Coolant for a cup-shaped grinding wheel comes down the hollow spindle. Design the piece that turns this one stream outward and shares it evenly round the wheel. It turns with the wheel at 2560 rpm, so it must not upset the balance. We build 20 a year.

Datum is the spindle's axis and the underside of the wheel flange.

- The flange has an M20 x 1.5 thread right through its middle, 20 mm deep. Above it the spindle's bore is 10 mm.
- Six M10 cap screws sit on a 62 mm circle, 60 degrees apart. Their heads are 16 mm wide and hang 10 mm below the datum.
- The wheel's inner wall starts at 400 mm diameter, widens to 440 mm and ends 25 mm down, where the diamond begins.
- Wafers pass underneath. With a fully worn rim they come to 26 mm below the datum.

The coolant is deionised water, with silicon slurry about.

The flange offers a thread and a supply in its middle, so this is a hollow screw with a closed head. It is turned from stainless 304 because of the deionised water.

The 10 mm bore carries on the spindle's and stops 4 mm short of the head's face. Six 3 mm jets leave it sideways. Together they have 42 mm² against the bore's 79 mm², so the bore can feed them all. Being equal and evenly spaced, they share the water evenly and keep the piece in balance.

They lie 12.5 mm below the flange, so they pass 1 mm under the screw heads at any angle. At 6 mm, level with the heads, they would have to point between them. There the gap is 31 - 16 = 15 mm. The thread doesn't fix that angle, and a check when fitting can't mend it. A jet would clear the heads only within 12° of the middle of the gap, so more than half of these pieces would spray a screw head. The water also lags behind the turning wheel, toward the next head. The bore goes down to 15 mm below the flange, 1 mm past the jets' lower edge.

The head is 36 mm across, which clears the screw heads by 5 mm. It is 19 mm deep and stays 7 mm above the wafers even with a worn rim. A 17.5 mm undercut behind it lets it seat flat.

A plain round head would give a spanner no hold, so the screw couldn't be tightened properly and could work loose above the wafers. The head's face therefore has two 5 mm holes for a pin spanner, 4 mm deep. They sit opposite each other on a 24 mm circle, midway between jets, so the piece stays in balance.

CAD program (FreeCAD, mm):

```python
"""Water spreader. Its six jets throw the coolant under the screw heads to the wheel's rim."""

import math
import FreeCAD as App
import Part
from FreeCAD import Vector

UP = Vector(0, 0, 1)


def polar(radius, angle, z=0):
    return Vector(radius * math.cos(math.radians(angle)), radius * math.sin(math.radians(angle)), z)


def turned(points):
    """Revolves a section of (diameter, z) about z."""
    corners = [Vector(d / 2, 0, z) for d, z in points]
    section = Part.Face(Part.makePolygon(corners + corners[:1]))
    return section.revolve(Vector(0, 0, 0), UP, 360)


def bore(d, at, way, depth):
    return Part.makeCylinder(d / 2, depth, at, way)


# A stepped round piece with 1 mm lead-in chamfers
spreader = turned([
    (0, -19), (34, -19), (36, -18),
    (36, -1), (34, 0), (17.5, 0),
    (17.5, 3), (20, 3),
    (20, 15), (18, 16), (0, 16),
])
spreader = spreader.cut(bore(10, Vector(0, 0, -15), UP, 31))
for angle in range(30, 360, 60):
    spreader = spreader.cut(bore(3, Vector(0, 0, -12.5), polar(1, angle), 20))
for angle in (0, 180):  # for a pin spanner, midway between jets
    spreader = spreader.cut(bore(5, polar(12, angle, -19), UP, 4))

result = spreader
Part.show(result)
```
